- Purpose: hang a long boom on its pitch hinge, and give the hinge's friction lock two faces to grip.
- Datum: the boom's axis. A 56 mm tube passes through here and must be held fast.
- Hinge: a cross axis 56 mm below the datum, with two flanged bushes, 16 mm outside and 10 mm long, flanges 22 mm.
- Friction discs, 40 mm across and 2 mm thick, lie on both sides round the hinge. The fork outside them leaves 28 mm for discs and saddle together.
- The fork's flat floor is 21 mm below the hinge. It must stop the boom at 45 degrees up and down, and nothing may touch it in between.
- Collars on the tube leave 96 mm free along it.
- Loads: 400 N down, 27 N m of friction, 2.4 kN across the discs.
- Outdoor use; 100 a year.

A ring for the tube and a tongue for the hinge have to be square to each other, so both are milled from one aluminium block.

The tongue is 24 mm thick, which with two discs fills the 28 mm. A 16 mm bore takes the bushes from both sides.

The ring is 66 mm outside and 52 mm long, bored to 56.2 mm for a glued tube. The bond covers about 9,100 mm², so 400 N is a small load on it. Fillets of 7 mm join ring and tongue. They end 35.2 mm below the datum, and the discs begin at 36 mm, so the discs lie flat.

Under the hinge the tongue is rounded to 20 mm, 1 mm clear of the floor. From there its edge runs out to corners 26 mm to each side and 3.7 mm below the hinge. At 45 degrees such a corner reaches 26 x 0.707 + 3.7 x 0.707 = 21 mm, and lands on the floor. The stop needs no extra piece.

The model, in FreeCAD:

```python
"""Saddle. A ring round the saddle tube with a tongue below it; the tongue's corners land on the yoke."""

import math
import FreeCAD as App
import Part
from FreeCAD import Vector

BOND = 0.2
LEAD_IN = 0.5
PITCH_LIMIT = 45
FRONT_TUBE = (56, 1.5)
SADDLE_RISE = 56
TONGUE = 24
CHEEK_R = 21
BUSH_D = 16
SADDLE_L = 52
SADDLE_D = 66
FILLET_R = 7
X = Vector(1, 0, 0)
Y = Vector(0, 1, 0)


def through_seat(shape, spot, along, d, width):
    """A bore through a width that is centred on the spot, with a lead-in at both ends."""
    start = spot - along * (width / 2)
    end = spot + along * (width / 2)
    bore = Part.makeCylinder(d / 2, width, start, along)
    shape = shape.cut(bore)
    for mouth, inward in ((start, along), (end, -along)):
        shape = shape.cut(Part.makeCone(d / 2 + LEAD_IN, d / 2, LEAD_IN, mouth, inward))
    return shape


def section_point(y, z):
    return Vector(-SADDLE_L / 2, y, z)


def side_point(x, z):
    return Vector(x, -SADDLE_D, z)


# Section across the tube: the ring's disc and the tongue, with fillets between them
ring_r = SADDLE_D / 2
half = TONGUE / 2
bottom = -SADDLE_RISE - CHEEK_R
fillet_y = half + FILLET_R
fillet_z = -math.sqrt((ring_r + FILLET_R) ** 2 - fillet_y ** 2)
ring_y = fillet_y * ring_r / (ring_r + FILLET_R)
ring_z = fillet_z * ring_r / (ring_r + FILLET_R)
mid = (math.pi + math.atan2(-fillet_z, -fillet_y)) / 2
mid_y = fillet_y + FILLET_R * math.cos(mid)
mid_z = fillet_z + FILLET_R * math.sin(mid)

section = Part.Wire([
    Part.LineSegment(section_point(-half, bottom), section_point(half, bottom)).toShape(),
    Part.LineSegment(section_point(half, bottom), section_point(half, fillet_z)).toShape(),
    Part.Arc(section_point(half, fillet_z), section_point(mid_y, mid_z), section_point(ring_y, ring_z)).toShape(),
    Part.Arc(section_point(ring_y, ring_z), section_point(0, ring_r), section_point(-ring_y, ring_z)).toShape(),
    Part.Arc(section_point(-ring_y, ring_z), section_point(-mid_y, mid_z), section_point(-half, fillet_z)).toShape(),
    Part.LineSegment(section_point(-half, fillet_z), section_point(-half, bottom)).toShape(),
])
saddle = Part.Face(section).extrude(X * SADDLE_L)

# Side outline: a round heel with tangents up to the tongue's corners
heel = (CHEEK_R - SADDLE_L / 2 * math.sin(math.radians(PITCH_LIMIT))) / math.cos(math.radians(PITCH_LIMIT))
heel_r = CHEEK_R - 1
out = math.atan2(-heel, SADDLE_L / 2) - math.acos(heel_r / math.hypot(SADDLE_L / 2, heel))
tangent_x = heel_r * math.cos(out)
tangent_z = -SADDLE_RISE + heel_r * math.sin(out)

right = side_point(tangent_x, tangent_z)
left = side_point(-tangent_x, tangent_z)
corners = [
    right,
    side_point(SADDLE_L / 2, -SADDLE_RISE - heel),
    side_point(SADDLE_L / 2, SADDLE_D),
    side_point(-SADDLE_L / 2, SADDLE_D),
    side_point(-SADDLE_L / 2, -SADDLE_RISE - heel),
    left,
]
edges = [Part.LineSegment(a, b).toShape() for a, b in zip(corners, corners[1:])]
edges.append(Part.Arc(left, side_point(0, -SADDLE_RISE - heel_r), right).toShape())
side = Part.Face(Part.Wire(edges)).extrude(Y * (2 * SADDLE_D))
saddle = saddle.common(side)

saddle = through_seat(saddle, Vector(0, 0, 0), X, FRONT_TUBE[0] + BOND, SADDLE_L)
saddle = through_seat(saddle, Vector(0, 0, -SADDLE_RISE), Y, BUSH_D, TONGUE)

result = saddle.removeSplitter()
Part.show(result)
```
